All cables of a hydraulic unit end in a box on the tank's rear wall. Datum: the middle of the box's back; x along the wall, y up, z outward.

- Six M6 threads hold it, at x = ±140, y = -58, 0 and 58. The tank ends at x = -190.
- Fourteen cables and earth wires come down from above, each through an M16 gland whose nut is 22 mm across flats.
- Two sockets face down: one needs a window of 84 x 34 mm and M4 screws on 103 x 32, the other 51 x 34 and 70 x 32.
- A 240 mm terminal rail goes on two clinch nuts (5.4 mm holes) at x = ±112, y = 0. It stands up to 60 mm high with its terminals.
- The cover screws onto four standoffs (7.1 mm holes) at x = ±168, y = ±55.
- Dripping oil, 400 V inside. The box's earth wire goes on an M6 stud, welded inside the back at x = 110, y = -42.
- 200 a year, no press tools.

I fold the box from one laser-cut blank of 2 mm DC01, 360 x 160 x 80 mm, and weld the corners shut. Every hole is cut in the flat.

The glands would set the length. At a pitch of 30 mm, which leaves room round their nuts, fourteen in one row would need 420 mm, and the box, centred on its screws, would reach past the tank's end. I stagger them in two rows, 26 and 54 mm from the back, with 15 mm steps through most of the row. The sockets' windows are in the bottom wall, so that plugs go in from below.

Only the end walls have lips, 20 mm wide, which take the cover's standoffs. The long walls stay open to their full height, so that hands and tools reach the terminals. The depth of 80 mm clears the terminal row. The earth stud is a piece of its own, not drawn here, and is welded on before coating. The box is powder coated after welding, with the stud's thread and seat masked, so that the earth wire meets bare metal.

The model, in FreeCAD:

```python
"""Terminal box. A folded tray; the end walls have lips for the cover's screws. The welds that shut its corners are not drawn."""

import FreeCAD as App
import Part
from FreeCAD import Vector

GLAND_THREAD = (16, 1.5)
CLEAR = {3: 3.4, 4: 4.5, 5: 5.5, 6: 6.6, 8: 9, 10: 11, 16: 17}
RIM_GAP = 0.5
BOX = (360, 160, 80)
BOX_T = 2
BOX_LIP = 20
BOX_PAD_X = 140
BOX_SCREW_Y = (-58, 0, 58)
BOX_SCREWS = [(x, y) for x in (-BOX_PAD_X, BOX_PAD_X) for y in BOX_SCREW_Y]
BOX_COVER_SCREWS = [(x * (BOX[0] / 2 - 12), y * 55) for x in (-1, 1) for y in (-1, 1)]
CLINCH_HOLE = 5.4
STANDOFF_D = 7.1
DIN_SCREWS = [(-112, 0), (112, 0)]
GLAND_HOLE = GLAND_THREAD[0] + 0.2
EARTH = "green-yellow"
COILS = [f"Y{k + 1}" for k in range(8)]  # the two locks, then each clamp valve's front and rear coil
CORES = {  # what comes in at each gland, as net and colour
    "M1": [("L1", "brown"), ("L2", "black"), ("L3", "grey"), ("PE", EARTH)],
    "M2": [("FAN L", "brown"), ("FAN N", "blue"), ("PE", EARTH)],
    "B1": [("B1 24V", "brown"), ("B1 IN", "blue")],
    **{tag: [(f"{tag} 24V", "brown"), (f"{tag} 0V", "blue")] for tag in COILS},
    "B2": [("B2 24V", "brown"), ("B2 IN", "blue")],
    "lid": [("PE", EARTH)],
    "tank": [("PE", EARTH)],
}
GLAND_ROWS, GLAND_STEP = (54, 26), 15
GLAND_X = [-108, -88, *[-42 + GLAND_STEP * k for k in range(len(COILS) + 2)], 123, 138]
GLANDS = [(x, GLAND_ROWS[(k + (tag in ("lid", "tank"))) % 2]) for k, (tag, x) in enumerate(zip(CORES, GLAND_X))]
# the grid: columns, rows and their pitches
CONTROL_SOCKET = dict(x=15, insert=(78, 28), cutout=(84, 34, 2), flange=(116, 44), holes=[(x, z) for x in (-51.5, 51.5) for z in (-16, 16)], grid=(10, 4, 7.5, 6.5))  # housing size 16B
POWER_SOCKET = dict(x=-90, insert=(45, 28), cutout=(51, 34, 2), flange=(83, 44), holes=[(x, z) for x in (-35, 35) for z in (-16, 16)], grid=(4, 2, 11, 12))  # size 6B, 7.4 of creepage between poles
SOCKETS, SOCKET_Z = (CONTROL_SOCKET, POWER_SOCKET), 40
XZ = App.Rotation(Vector(1, 0, 0), 90)  # normal -y
YZ = App.Rotation(Vector(1, 1, 1), 120)  # normal +x


def outline(points):
    """A face through points (u, v), or (u, v, corner radius) where the corner is square."""
    corners = [Vector(p[0], p[1], 0) for p in points]
    ends = []  # where each corner's arc starts and ends
    for i, (p, point) in enumerate(zip(corners, points)):
        radius = point[2] if len(point) > 2 else 0
        a = p + (corners[i - 1] - p).normalize() * radius
        b = p + (corners[(i + 1) % len(corners)] - p).normalize() * radius
        ends.append((a, b, radius))
    edges = []
    for p, (a, b, radius), following in zip(corners, ends, ends[1:] + ends[:1]):
        if radius:
            centre = a + b - p
            edges.append(Part.Arc(a, centre + (p - centre).normalize() * radius, b).toShape())
        edges.append(Part.LineSegment(b, following[0]).toShape())
    return Part.Face(Part.Wire(edges))


def strip(points, t):
    """The section of a sheet, t thick, that lies to the left of the line through points (u, v, radius on that line). Its bends turn left."""
    corners = [Vector(p[0], p[1], 0) for p in points]
    ways = [(b - a).normalize() for a, b in zip(corners, corners[1:])]
    far = []
    for p, point, before, after in zip(corners, points, ways[:1] + ways, ways + ways[-1:]):
        corner = p + Vector(0, 0, 1).cross(before + after) * (t / (1 + before.dot(after)))
        far.append((corner.x, corner.y, *[radius - t for radius in point[2:]]))
    return outline([*points, *reversed(far)])


def extrude(face, start, end, plane):
    """A face drawn in XY, set on a plane and extruded between two distances along its normal."""
    solid = face.extrude(Vector(0, 0, end - start))
    solid.Placement = App.Placement(plane.multVec(Vector(0, 0, start)), plane)
    return solid


def rod(d, start, end):
    """A cylinder from one point to another."""
    way = Vector(*end) - Vector(*start)
    return Part.makeCylinder(d / 2, way.Length, Vector(*start), way)


def holes(d, places, z0, z1):
    return [rod(d, (x, y, z0), (x, y, z1)) for x, y in places]


l, w, d, t = BOX[0] / 2, BOX[1] / 2, BOX[2], BOX_T
r = 2 * t
sheets = [
    extrude(strip([(-w, d), (-w, 0, r), (w, 0, r), (w, d)], t), r - l, l - r, YZ),
    extrude(strip([(-l, d - r), (-l, 0, r), (l, 0, r), (l, d - r)], t), r - w, w - r, XZ),
]
for wall in ([(BOX_LIP - l, d), (-l, d, r), (-l, r)], [(l, r), (l, d, r), (l - BOX_LIP, d)]):
    half = w - t - RIM_GAP
    sheets.append(extrude(strip(wall, t), -half, half, XZ))
for y in (-w, w - t):  # the long walls lap the end walls
    sheets.append(Part.makeBox(BOX[0], t, d - r, Vector(-l, y, r)))
box = sheets[0].multiFuse(sheets[1:]).removeSplitter()

cuts = holes(CLEAR[6], BOX_SCREWS, 0, t)
cuts += holes(CLINCH_HOLE, DIN_SCREWS, 0, t)
cuts += holes(STANDOFF_D, BOX_COVER_SCREWS, d - t, d)
for x, z in GLANDS:
    cuts.append(rod(GLAND_HOLE, (x, w - t, z), (x, w, z)))
for size in SOCKETS:
    width, height, radius = size["cutout"]
    x0, x1 = size["x"] - width / 2, size["x"] + width / 2
    z0, z1 = SOCKET_Z - height / 2, SOCKET_Z + height / 2
    cutout = outline([(x0, z0, radius), (x1, z0, radius), (x1, z1, radius), (x0, z1, radius)])
    cuts.append(extrude(cutout, w - t, w, XZ))
    for x, z in size["holes"]:
        cuts.append(rod(CLEAR[4], (size["x"] + x, -w, SOCKET_Z + z), (size["x"] + x, t - w, SOCKET_Z + z)))

result = box.cut(cuts).removeSplitter()
Part.show(result)
```
